The owner lifts this bin out of a robot vacuum to empty it; the dock also empties it by suction. It must hold 250 ml with filter and lid in place, and show how full it is.

Datum: the robot's centre on the floor; +x left, +y rear. The well allows x ±88, y 29 to 79, z from 21.5. Below z 48, guide ribs and the dock's chute stand nearer: x ±83.4 and y 32.8 at the well's floor.

- Front: a soft lip seals at y 32 round an air inlet, x ±28, z 25 to 41.
- Rear: a filter, 76 wide, enters from above; its 82 × 48 frame seals on the outer wall from z 26 up.
- Left end: a silicone flap, 27 × 32 × 1.5, centred at y 58.7, z 38.5, hangs by two 3 mm holes, 16 apart, 13.2 above its middle.
- Top: a gasketed lid at z 75. Its latches, 10 wide, catch at z 63 in the middle of each end, x ±84.9.

Suction is 7,000 Pa. 300,000 a year.

To show its contents the bin is clear ABS, moulded as an open tub. It measures 168 × 46 mm at the rim, z 74, and its walls lean in by 1°, so it leaves both mould and well easily. With filter, lid grips and inlet taken off, about 280 ml remain.

Walls and floor are 2 mm. Full suction puts about 0.164 × 0.05 × 7,000 = 57 N on a long wall.

Behind the inlet a chimney rises to z 44, 3 mm above the inlet's top. Dust goes over it and can't fall back when the air stops, as long as it lies below z 44. That is only about 110 ml of the 250 ml needed; through an open mouth, a fuller bin would drop dust back into the inlet. So a flap must shut the chimney's mouth, and the air lifts it. It is a piece of its own, asked of the emptying flap's designer: TPE of 60 Shore A, 61 × 12 × 0.5 mm, moulded with a foot 5 mm high, which is glued to the front wall before the filter goes in. The mouth is 59.2 × 11.1 mm, so the flap rests on 0.9 mm of the chimney's flat top at both sides and at the back. About 150 Pa of the 7,000 lift its edge by 10 mm, and 30 mm of dust at 0.3 g/ml, 90 Pa, make it sag by only 0.2 mm. Upright it reaches z 56, 10 mm below the lid's grips. Even without the 7 ml that it sweeps, about 270 ml remain. This flap isn't drawn yet, and the bin must not be made without it: until it is glued in, the chimney's mouth is open and only the 110 ml below z 44 are safe from falling back. The rear wall has a window open at the top, so the filter drops in from above.

The left end has an opening of 23.5 × 20 mm near the floor, which the flap covers. Its two pegs are moulded straight and staked to 5 mm heads once the flap is on. A ledge on each end, 1.7 mm deep, gives the lid's latches their edge at z 63.

CAD program (CadQuery, mm):

```python
"""Dust bin. The two pegs on its left end are staked over the emptying flap."""

import math
import cadquery as cq

SHELL = 2.5  # wall of the chassis and the skin
WALL = 2
DRAFT = 1
LEAN = 0.6  # draft of ribs, bosses and bores
HOOK_W = 10
FLOOR = 19  # underside of the chassis
FLOOR_TOP = FLOOR + SHELL
SPOUT_X = 28
BIN_X, BIN_Y, BIN_TOP, BIN_CATCH, INLET_Z, FILTER_X, FILTER_Z = 84, (32, 78), 74, 11, (25, 41), 38, 28
BIN_CORNER = 5
FLAP_Y, FLAP_Z, FLAP, FLAP_PEGS, FLAP_HOLE, PEG_HEAD = 58.7, 38.5, (27, 32, 1.5, 3), [(-8, 13.2), (8, 13.2)], 3, (5, 0.6)
EMPTYING_W = 23.5
EMPTYING_Z = (24.5, 44.5)


def lean(height, draft=DRAFT):
    return height * math.tan(math.radians(draft))


def block(x0, x1, y0, y1, z0, z1, draft):
    """Rectangular block from z0 to z1 that narrows toward z1."""
    return (
        cq.Workplane("XY", origin=((x0 + x1) / 2, (y0 + y1) / 2, z0))
        .rect(x1 - x0, y1 - y0)
        .extrude(z1 - z0, taper=draft)
    )


def bin_outline(grow=0):
    return (
        cq.Sketch()
        .rect(2 * (BIN_X + grow), BIN_Y[1] - BIN_Y[0] + 2 * grow)
        .vertices()
        .fillet(BIN_CORNER + grow)
    )


floor, flap, (head, high) = FLOOR_TOP + WALL, FLAP[2], PEG_HEAD
bin_mid = sum(BIN_Y) / 2
rim = cq.Workplane("XY", origin=(0, bin_mid, BIN_TOP))

bin_room = rim.placeSketch(bin_outline(-WALL)).extrude(floor - BIN_TOP, taper=DRAFT)

bin_inlet = (
    cq.Workplane("XZ", origin=(0, BIN_Y[0] + 5, sum(INLET_Z) / 2))
    .rect(2 * SPOUT_X, INLET_Z[1] - INLET_Z[0])
    .extrude(BIN_Y[0] + 5)
    .edges("|Y")
    .fillet(3)
)

bin_outlet = (
    cq.Workplane("YZ", origin=(BIN_X - 5, FLAP_Y, sum(EMPTYING_Z) / 2))
    .rect(EMPTYING_W, EMPTYING_Z[1] - EMPTYING_Z[0])
    .extrude(10)
    .edges("|X")
    .fillet(3)
)

# on the bin's left end
tilt = math.radians(DRAFT)
FLAP_SEAT = cq.Plane(
    origin=(BIN_X - lean(BIN_TOP - FLAP_Z), FLAP_Y, FLAP_Z),
    xDir=(0, 1, 0),
    normal=(math.cos(tilt), 0, -math.sin(tilt)),
)

# tub with a catch at each end
catch_x = BIN_X + 1.5 + lean(BIN_CATCH, LEAN)
catch_y = HOOK_W / 2 + 2 + lean(BIN_CATCH, LEAN)
tub = (
    rim.placeSketch(bin_outline())
    .extrude(FLOOR_TOP - BIN_TOP, taper=DRAFT)
    .union(block(-catch_x, catch_x, bin_mid - catch_y, bin_mid + catch_y, BIN_TOP, BIN_TOP - BIN_CATCH, LEAN))
    .cut(bin_room)
    .cut(bin_inlet)
)

# a chimney keeps the dust from falling back; its flat top is the seat of a TPE flap, a piece of its own
chimney_top = INLET_Z[1] + 3
chimney = block(-SPOUT_X - 3, SPOUT_X + 3, BIN_Y[0] + 1.8, BIN_Y[0] + 15, floor, chimney_top, LEAN)
flue = block(-SPOUT_X - 1.6, SPOUT_X + 1.6, BIN_Y[0], BIN_Y[0] + 13.6, chimney_top, floor, LEAN).intersect(bin_room)
tub = tub.union(chimney).cut(flue).cut(bin_inlet)

# openings for the filter and for emptying
tub = tub.cut(
    block(-FILTER_X - 0.6, FILTER_X + 0.6, BIN_Y[1] - 6, BIN_Y[1] + 2, BIN_TOP, FILTER_Z, LEAN)
).cut(bin_outlet)

# staked pegs
pegs = (
    cq.Workplane(FLAP_SEAT)
    .workplane(offset=-1)
    .pushPoints(FLAP_PEGS)
    .circle(FLAP_HOLE / 2)
    .extrude(flap + 1, taper=1.5 * DRAFT)
)
heads = (
    cq.Workplane(FLAP_SEAT)
    .workplane(offset=flap)
    .pushPoints(FLAP_PEGS)
    .circle(head / 2)
    .extrude(high)
)

result = tub.union(pegs).union(heads)
```
